This is the right half of the lower hull of a submersible tracked crawler; it joins a mirrored half on the middle plane, holds a travel drive and must flood, drain and be hosed out. Measured from the hull's middle at floor level, x forward, the end plates meet it at x = 235 at a height of 84 mm, sloping to 315 at 409, and at x = -342 up to 310, sloping to -315 at 409; the side plate stands 286 out, corner plates join it to the end plates and meet this part at a height of 409, from 286 out at x = ±290 to 246 out at x = ±315, and the track's inner edge runs 185 out up to a height of 372. The drive's 138 mm spigot enters at x = -240, height 186, inside a welded ring 186 across that passes on 420 N m, two 60 x 120 box beams pass through at x = -30 and 140 at the same height, and 60 are needed a year.

The half has to be floor, side wall and the shelf over the track at once, so one 4 mm S355 sheet is laser-cut and folded twice, with 4 mm inside radii. The two halves then need only one seam between them, on the middle line. The wall's outside stands 172 mm out, 13 mm clear of the track, and the floor's underside is 80 mm above the ground.

The drive's opening is 142 mm, 4 more than the spigot, because the welded ring does the centring. The ring's rim takes 420 N m as only 4.5 kN spread round its weld. The beams get openings of 61 x 121 with 8 mm corners, which leave 0.5 mm in front and behind and 1 mm above for fitting before welding.

Two windows in the floor, two in the wall and one in the shelf let water in and out at every level, and a hose nozzle too. Their corners are rounded by 20 or 30 mm, so that they don't start cracks.

The part in build123d (millimetres):

```python
"""Right tub."""

import math
from functools import cache
from build123d import *

SIDES = (-1, 1)  # right, left
WALL, BEND = 4, 4  # body sheet and its inside bend radius
WHEEL_X = 270
AXLE_Z = 186
CROSS_X = (-60, 110)
CROSS_W = 60
CROSS_H = 120
DRIVE_SPIGOT = 138
HULL_X, HULL_TOP, NOSE_Z, SPONSON_Z = -30, 632, 492, 409
TOP_L, NOSE_L, CHIN_L, TOP_W, HULL_W = 254, 341, 315, 158, 286
SHOULDER_W, SHOULDER_Z, SIDE_Z, CORNER_W = 268, 561, 539, 246
SIDE_TOP_L, SIDE_NOSE_L, SIDE_NOSE_Z, SIDE_CHIN_L = 256, 313, 447, 290
TUB_W, TUB_Z, TUB_FRONT_L, TUB_REAR_L, TUB_REAR_Z = 168, 84, 235, 342, 310
SPONSON_WINDOW = (0, 232, 380, 66)
FLOOR_WINDOWS, WALL_WINDOWS = ((-185, 85, 210, 104), (55, 85, 104, 104)), ((-95, 340, 130, 80), (115, 322, 210, 116))  # middle and size


def wrap(circles):
    """The face inside a line drawn anticlockwise round circles (x, y, r); r < 0 is a hollow, no r a sharp corner."""
    circles = [(Vector(c[0], c[1]), c[2] if len(c) > 2 else 0) for c in circles]
    lines, edges = [], []
    for (a, ra), (b, rb) in zip(circles, circles[1:] + circles[:1]):
        way = (b - a).normalized().rotate(Axis.Z, math.degrees(math.asin((ra - rb) / (b - a).length)))
        out = Vector(way.Y, -way.X)
        lines.append((a + out * ra, b + out * rb, way))
    for (start, end, way), (onward, _, _) in zip(lines, lines[1:] + lines[:1]):
        edges.append(Edge.make_line(start, end))
        if (onward - end).length > 1e-6:
            edges.append(Edge.make_tangent_arc(end, way, onward))
    return Face(Wire(edges))


def outline(corners):
    """The face of an anticlockwise polygon whose corners (x, y, r) are rounded."""
    circles, points = [], [Vector(c[0], c[1]) for c in corners]
    for corner, before, here, after in zip(corners, points[-1:] + points, points, points[1:] + points[:1]):
        a, b, r = (before - here).normalized(), (after - here).normalized(), corner[2] if len(corner) > 2 else 0
        centre = here + (a + b) * (r / abs(a.cross(b).Z)) if r else here
        circles.append((centre.X, centre.Y, math.copysign(r, b.cross(a).Z)))
    return wrap(circles)


def folded(panels, t, r):
    """A sheet bent through a row of flat panels; the metal lies on the side that their normals point to."""
    flats, solids = list(panels), []
    for k, (a, b) in enumerate(zip(panels, panels[1:])):
        na, nb = a.normal_at(), b.normal_at()
        axis, angle = na.cross(nb).normalized(), na.get_angle(nb)
        corner = min((Vector(v) for v in a.vertices()), key=lambda p: abs((p - b.center()).dot(nb)))
        inward = [n.cross(axis) * math.copysign(1, (f.center() - corner).dot(n.cross(axis))) for f, n in ((a, na), (b, nb))]
        radius = r if inward[1].dot(na) < 0 else -r - t
        spans = []
        for i, way in zip((k, k + 1), inward):
            tangent = Plane(corner + way * abs(radius) * math.tan(math.radians(angle / 2)), z_dir=way)
            flats[i] = flats[i].split(tangent, Keep.TOP)
            along = [(Vector(v) - corner).dot(axis) for v in flats[i].vertices() if abs((Vector(v) - tangent.origin).dot(way)) < 1e-5]
            spans.append((min(along), max(along)))
        start = corner + inward[0] * abs(radius) * math.tan(math.radians(angle / 2))
        p, q = start + axis * max(s[0] for s in spans), start + axis * min(s[1] for s in spans)
        solids.append(Solid.revolve(Face(Wire.make_polygon([p, q, q + na * t, p + na * t])), angle, Axis(start - na * radius, axis)))
    solids += [Solid.extrude(flat, panel.normal_at() * t) for flat, panel in zip(flats, panels)]
    return solids[0].fuse(*solids[1:], tol=1e-4).clean()


def facet(body, point):
    """The face of a body that lies nearest to a point."""
    return min(body.faces(), key=lambda face: face.distance_to(point))


def upright(y0):
    """The plane for a side view (x, z) at y0; it faces -y."""
    return Plane((0, y0, 0), x_dir=(1, 0, 0), z_dir=(0, -1, 0))


@cache
def hull_room():
    """The inside of the hull, whose faces the plates follow."""
    half = [(HULL_W, SPONSON_Z), (HULL_W, SIDE_Z), (SHOULDER_W, SHOULDER_Z), (TOP_W, HULL_TOP)]
    end = [(CHIN_L, SPONSON_Z), (NOSE_L, NOSE_Z), (TOP_L, HULL_TOP)]
    with BuildPart() as room:
        extrude(Plane.YZ * outline(half + [(-y, z) for y, z in reversed(half)]), NOSE_L, both=True)
        extrude(upright(0) * outline(end + [(-x, z) for x, z in reversed(end)]), HULL_W, both=True, mode=Mode.INTERSECT)
        for way in SIDES:
            for side in SIDES:
                nose, top, chin, inner = (Vector(way * x, side * y, z) for x, y, z in (
                    (SIDE_NOSE_L, HULL_W, SIDE_NOSE_Z), (SIDE_TOP_L, HULL_W, SIDE_Z), (SIDE_CHIN_L, HULL_W, SPONSON_Z), (NOSE_L, CORNER_W, NOSE_Z)))
                foot = Vector(way * CHIN_L, side * CORNER_W, SPONSON_Z)
                for other, third in ((top, inner), (chin, foot)):
                    normal = (other - nose).cross(third - nose)
                    split(bisect_by=Plane(nose, z_dir=normal * math.copysign(1, way * normal.X)), keep=Keep.BOTTOM)
        tub = [(TUB_FRONT_L, TUB_Z), (CHIN_L, SPONSON_Z), (-CHIN_L, SPONSON_Z), (-TUB_REAR_L, TUB_REAR_Z), (-TUB_REAR_L, TUB_Z)]
        extrude(upright(0) * outline(tub), TUB_W, both=True)
    return room.part


def hull_plate(*points):
    return folded([facet(hull_room(), point) for point in points], WALL, BEND)


with BuildPart() as tub:
    add(hull_plate((0, -(TUB_W + HULL_W) / 2, SPONSON_Z), (0, -TUB_W, (TUB_Z + SPONSON_Z) / 2), (0, 0, TUB_Z)))
    split(bisect_by=Plane.XZ)
    with BuildSketch(upright(0)):
        with Locations((-WHEEL_X - HULL_X, AXLE_Z)):
            Circle(DRIVE_SPIGOT / 2 + 2)
        with Locations(*[(x - HULL_X, AXLE_Z + 0.5) for x in CROSS_X]):
            RectangleRounded(CROSS_W + 1, CROSS_H + 1, 2 * WALL)
        for x, z, *size in WALL_WINDOWS:
            with Locations((x, z)):
                RectangleRounded(*size, 30)
    extrude(amount=HULL_W, mode=Mode.SUBTRACT)
    with BuildSketch():  # it floods, drains and is hosed out through the windows
        for x, y, *size in (*FLOOR_WINDOWS, SPONSON_WINDOW):
            with Locations((x, -y)):
                RectangleRounded(*size, 20)
    extrude(amount=SPONSON_Z, mode=Mode.SUBTRACT)

result = tub.part
```
